One fixed internal gear is to serve both stages of a planetary servo gearhead. Datum: its seat on the housing.

Planets are 20° spur, module 0.4, three a stage. First stage: 63 teeth, centres 16.2 mm off the axis, from 3.9 mm ahead of the datum to 4.1 mm behind. Second stage: 54 teeth, centres at 18 mm, from 16.4 to 29.4 mm ahead. The second planets run slightly out and should still share their load.

The housing has a 70 mm bore. Behind sits a cover disc 8 mm thick at its screws, with a 70 mm recess 3.5 deep. Eight M4 x 20 screws on 78 mm, from 22.5°, clamp both parts and need 7 mm of housing thread; a 3 mm dowel passes at 270°. An O-ring 70 x 1 seals on each 70 mm fit; bore and recess each have a gland for it at the mouth, 71.6 mm across and 1.4 deep.

Peak reactions: 27 N m from the second stage, 8 from the first. The shop cannot finish flanks after hardening, nor nitride. 3,000 a year.

Both centre distances lead to the same ring: 63 + 81 and 54 + 90 are each 144 teeth. So one broach, pushed right through, cuts both stages in line.

Since flanks cannot be finished after hardening, the 42CrMo4 is quenched and tempered first and the teeth are cut afterwards. They stay softer than a case, which is the price of keeping them true.

The screws' length leaves 5 mm for the flange, 88 mm across. Ground pilots of 69.995 mm on both sides centre the gear and carry the O-rings.

Forward of the pilot only a 61 mm sleeve remains, 1.2 mm thick over the 58.6 mm tooth roots. It stands 4.5 mm clear of the housing and can yield under a planet that runs out. Torque hardly loads it: 27,000 / (2π x 29.9² x 1.2) = 4 MPa. Behind the teeth the bore opens to 62 mm, clear of the roots.

CAD program (FreeCAD, mm):

```python
"""Ring gear. One internal gear for both stages: bolted at its thick end, its thin sleeve stands free and yields under the second stage."""

import math
import FreeCAD as App
import Part
from FreeCAD import Vector

CLEARANCE = {2: 2.4, 2.5: 2.9, 3: 3.4, 4: 4.5, 6: 6.6}
LEAD_IN = 0.3
EDGE = 0.5
ROOT_R = 0.5
TRUE = 0.005  # play of the ground pilots that centre the gears; they are graded to their fine-bored seats
SPIGOT_D, SPIGOT_L = 70, 3.5  # pilots between the housing members
CASE_CIRCLE = 78
CASE_SCREW = 4
CASE_ANGLES = [22.5 + 45 * k for k in range(8)]
DOWEL_D = 3
DOWEL_ANGLE = 270
MODULE, PRESSURE_ANGLE = 0.4, 20
RING_TEETH = 144
RING_FLANGE_D, RING_FLANGE_T, RING_SLEEVE_D, RING_MOUTH_D, RING_L = 88, 5, 61, 62, 30  # the sleeve's wall of 1.2 yields to the planets' run-out


def polar(radius, angle):
    return Vector(radius * math.cos(math.radians(angle)), radius * math.sin(math.radians(angle)), 0)


def spots(circle, angles):
    return [polar(circle / 2, angle) for angle in angles]


def chamfered(corners):
    """(diameter, z) points of a turned outline; a third number chamfers that corner."""
    points = []
    for k, (d, z, *size) in enumerate(corners):
        if not size:
            points.append((d, z))
            continue
        for other in (corners[k - 1], corners[(k + 1) % len(corners)]):
            share = size[0] / math.hypot((other[0] - d) / 2, other[1] - z)
            points.append((d + (other[0] - d) * share, z + (other[1] - z) * share))
    return points


def half_section(corners):
    """The face that is revolved about z."""
    points = [Vector(d / 2, 0, z) for d, z in chamfered(corners)]
    return Part.Face(Part.makePolygon(points + points[:1]))


def round_corner(part, d, z, radius):
    edges = [e for e in part.Edges if isinstance(e.Curve, Part.Circle)
             and abs(e.Curve.Radius - d / 2) < 1e-3 and abs(e.Curve.Center.z - z) < 1e-3]
    return part.makeFillet(radius, edges)


def through_holes(part, circle, angles, d, start, end):
    for spot in spots(circle, angles):
        part = part.cut(Part.makeCylinder(d / 2, end - start, spot + Vector(0, 0, start)))
    return part


def flank(teeth, low, high, count):
    """(radius, angle from the tooth's middle) along an involute flank."""
    pitch, pressure = MODULE * teeth / 2, math.radians(PRESSURE_ANGLE)
    base = pitch * math.cos(pressure)
    first, last = (math.sqrt(max((r / base) ** 2 - 1, 0)) for r in (low, high))
    half = (math.pi * MODULE / 2) / (2 * pitch) + math.tan(pressure) - pressure
    rolls = [first + (last - first) * k / (count - 1) for k in range(count)]
    return [(base * math.hypot(1, t), math.degrees(half - t + math.atan(t))) for t in rolls]


def gear_outline(teeth, root, tip, turn=0.0):
    """Involute teeth between two diameters, with a tooth on +x, or turned from there."""
    side = flank(teeth, root / 2, tip / 2, 3)
    step, edges = 360 / teeth, []
    for k in range(teeth):
        middle = turn + k * step
        up, down = [polar(r, middle - a) for r, a in side], [polar(r, middle + a) for r, a in side[::-1]]
        following = polar(root / 2, middle + step - side[0][1])
        edges += [Part.Arc(*up).toShape(), Part.makeLine(up[-1], down[0]),
                  Part.Arc(*down).toShape(), Part.makeLine(down[-1], following)]
    return Part.Face(Part.Wire(edges))


RING_BORE, RING_ROOT = MODULE * (RING_TEETH - 2), MODULE * (RING_TEETH + 2.5)
RING_FRONT, RING_REAR = RING_FLANGE_T - RING_L - 4.5, RING_FLANGE_T + SPIGOT_L - EDGE
RING_OUTSIDE = [(RING_SLEEVE_D, RING_FRONT, LEAD_IN), (RING_SLEEVE_D, -SPIGOT_L, 1), (SPIGOT_D - TRUE, -SPIGOT_L, EDGE), (SPIGOT_D - TRUE, 0),
                (RING_FLANGE_D, 0, EDGE), (RING_FLANGE_D, RING_FLANGE_T, EDGE), (SPIGOT_D - TRUE, RING_FLANGE_T), (SPIGOT_D - TRUE, RING_REAR, EDGE)]
RING_INSIDE = [(RING_BORE, RING_FRONT, LEAD_IN), (RING_BORE, RING_FLANGE_T, LEAD_IN), (RING_MOUTH_D, RING_FLANGE_T), (RING_MOUTH_D, RING_REAR, LEAD_IN)]

ring = half_section(RING_OUTSIDE + RING_INSIDE[::-1]).revolve(Vector(0, 0, 0), Vector(0, 0, 1), 360)
for z in (0, RING_FLANGE_T):
    ring = round_corner(ring, SPIGOT_D - TRUE, z, ROOT_R)
ring = through_holes(ring, CASE_CIRCLE, CASE_ANGLES, CLEARANCE[CASE_SCREW], 0, RING_FLANGE_T)
ring = through_holes(ring, CASE_CIRCLE, [DOWEL_ANGLE], DOWEL_D + 0.1, 0, RING_FLANGE_T)
teeth = gear_outline(RING_TEETH, RING_BORE - 0.1, RING_ROOT, turn=180 / RING_TEETH)
teeth.translate(Vector(0, 0, -(RING_L + 1)))
ring = ring.cut(teeth.extrude(Vector(0, 0, 2 * (RING_L + 1))))

result = ring
Part.show(result)
```
